- Keeps a feeler wheel lightly on the glass: 0.5 to 1 N at the wheel, 110 mm from the pivot, with the arm in its working position.
- Fits round a 12 mm sleeve on the pivot, in a 20 mm space between a plate and the arm's leg.
- The arm works at 33 degrees below level. From there it swings 15 degrees down and 41 up.
- One end can bear on the arm's back, whose edge lies 15 mm along the arm and 13 mm off its centre line.
- The other can bear on a fixed frame corner, 5 mm outboard of the pivot, on the wheel's side, and 17.5 mm above it.
- Outdoors, for years, with a knock at every panel gap.
- 1,200 a year, the same on both sides of the machine.

A torsion spring round the pivot needs no hooks or anchor holes: its two straight legs simply rest on the arm's back and on the frame corner. Each runs nearly 5 mm past its resting point so that it can't slip off.

I wind 1.2 mm stainless spring wire at a mean radius of 7.5 mm, with nearly five and a half coils. The wire in the coils is about 257 mm long, so the rate is 190,000 x 0.102 / 257 = 75 N mm per radian. A preload of 60 degrees then gives 79 N mm, or 0.7 N at the wheel. The shape here is as fitted; the free spring is wound to suit that preload.

With the arm fully up, the wire sees about 800 MPa, which hard-drawn spring wire stands.

The inside is 13.8 mm and stays clear of the sleeve as the coils tighten. A pitch of 1.8 mm leaves 0.6 between coils, so they don't rub. The coil is 11 mm long and fits the space.

CAD program (CadQuery, mm):

```python
"""Arm spring."""

import math
import cadquery as cq

SHEET = 1.5
DECK = 154  # top of the housing
SPINE_W = 20
SPINE_H = 40
SPINE_Y = 125
SPINE_TOP = DECK - SHEET
SPINE_OUT = SPINE_Y + SPINE_W / 2
SENSOR_Y = 130
SENSOR_Z = 95
SENSOR_ARM = 110
SENSOR_D = 70
SENSOR_SLOPE = math.degrees(math.asin((SENSOR_Z - SENSOR_D / 2) / SENSOR_ARM))
ARM_BACK = 13
ARM_WEB = (15, 55)
SPRING_WIRE = 1.2
SPRING_R = 7.5
SPRING_PITCH = 1.8
SPRING_COILS = 5


def spring_path():
    """Legs and coils as fitted round the pivot's axis, with y up and the wheel toward -x: the first leg lies on the arm's back, the last on the frame corner."""
    rests = (math.hypot(ARM_WEB[0], ARM_BACK), 180 + SENSOR_SLOPE - math.degrees(math.atan2(ARM_BACK, ARM_WEB[0])))
    corner = cq.Vector(SENSOR_Y - SPINE_OUT, SPINE_TOP - SPINE_H - SENSOR_Z)
    lean = lambda reach: math.degrees(math.acos((SPRING_R + SPRING_WIRE / 2) / reach))
    start = rests[1] + lean(rests[0])
    end = math.degrees(math.atan2(corner.y, corner.x)) - lean(corner.Length)
    height = SPRING_PITCH * (SPRING_COILS + (end - start) % 360 / 360)
    helix = cq.Wire.makeHelix(SPRING_PITCH, height, SPRING_R, cq.Vector(0, 0, -height / 2))
    coils = helix.rotate(cq.Vector(0, 0, 0), cq.Vector(0, 0, 1), start).Edges()[0]
    first, last = [cq.Vector(-math.sin(math.radians(a)), math.cos(math.radians(a)), 0) for a in (start, end)]
    head, tail = coils.startPoint(), coils.endPoint()
    return [
        cq.Edge.makeLine(head - first * (rests[0] + 3), head),
        coils,
        cq.Edge.makeLine(tail, tail + last * (corner.Length + 3)),
    ]


edges = spring_path()
path = cq.Wire.assembleEdges(edges)
spring = (
    cq.Workplane(cq.Plane(origin=edges[0].startPoint(), normal=edges[0].tangentAt(0)))
    .circle(SPRING_WIRE / 2)
    .sweep(path, transition="transformed")
)

result = spring
```
